- Crosses in front of a tilting camera on a racing quadcopter. It ties the camera's two side plates together, shields the lens and limits the tilt.
- Datum: the camera's pivot axis.
- Its own axis lies 10.6 ahead of the pivot and 4.2 below.
- Side plates: inner faces 19 apart, each 1.5 thick. An M2 x 6 screw comes in from each side over a 0.5 washer.
- Camera level: the lens cone runs from 5.7 below its axis, 7 ahead of the pivot, to 2.7 below at 9.6 ahead. The camera should stop here.
- Camera 45° up: the housing's lower front corner, 10 from the pivot, comes to 8.9 ahead and 4.6 below. It should stop here too.
- A 20 N push from ahead, mid-span.
- Yearly need: 1,500.

One round bar can do all three jobs if its diameter suits both stops. From its axis the lens cone passes at 1.74 mm when level, and the housing's corner at 1.76 mm when tilted 45°. A bar 3.5 mm across, 1.75 mm in radius, therefore meets both within about 0.01 mm.

It is turned from aluminium 6061-T6, cut to the 19 mm between the plates and anodised black. The push of 20 N at mid-span gives 20 x 19 / 4 = 95 N mm, or 23 MPa, far below the alloy's yield.

Each end is drilled 7 mm deep and tapped M2 for 5 mm. The screws reach 6 - 1.5 - 0.5 = 4 mm in, so they never run out of thread. The middle 5 mm stays solid, where the bending is greatest. A 0.2 mm chamfer breaks each end.

The model, in FreeCAD:

```python
"""Lens guard, drawn standing on end: z runs along the bar's own axis from the centre of one end face, not from the camera's pivot."""

import FreeCAD as App
import Part
from FreeCAD import Vector

CAMERA_W = 19
GUARD_D = 3.5
GUARD_THREAD = 5
GUARD_DRILL = 7

bar = Part.makeCylinder(GUARD_D / 2, CAMERA_W)
bar = bar.makeChamfer(0.2, [e for e in bar.Edges if isinstance(e.Curve, Part.Circle)])
for end, inward in (
    (Vector(0, 0, CAMERA_W), Vector(0, 0, -1)),
    (Vector(0, 0, 0), Vector(0, 0, 1)),
):
    bar = bar.cut(Part.makeCylinder(1.6 / 2, GUARD_DRILL, end, inward))
    bar = bar.cut(Part.makeCylinder(2 / 2, GUARD_THREAD, end, inward))  # M2

result = bar
Part.show(result)
```
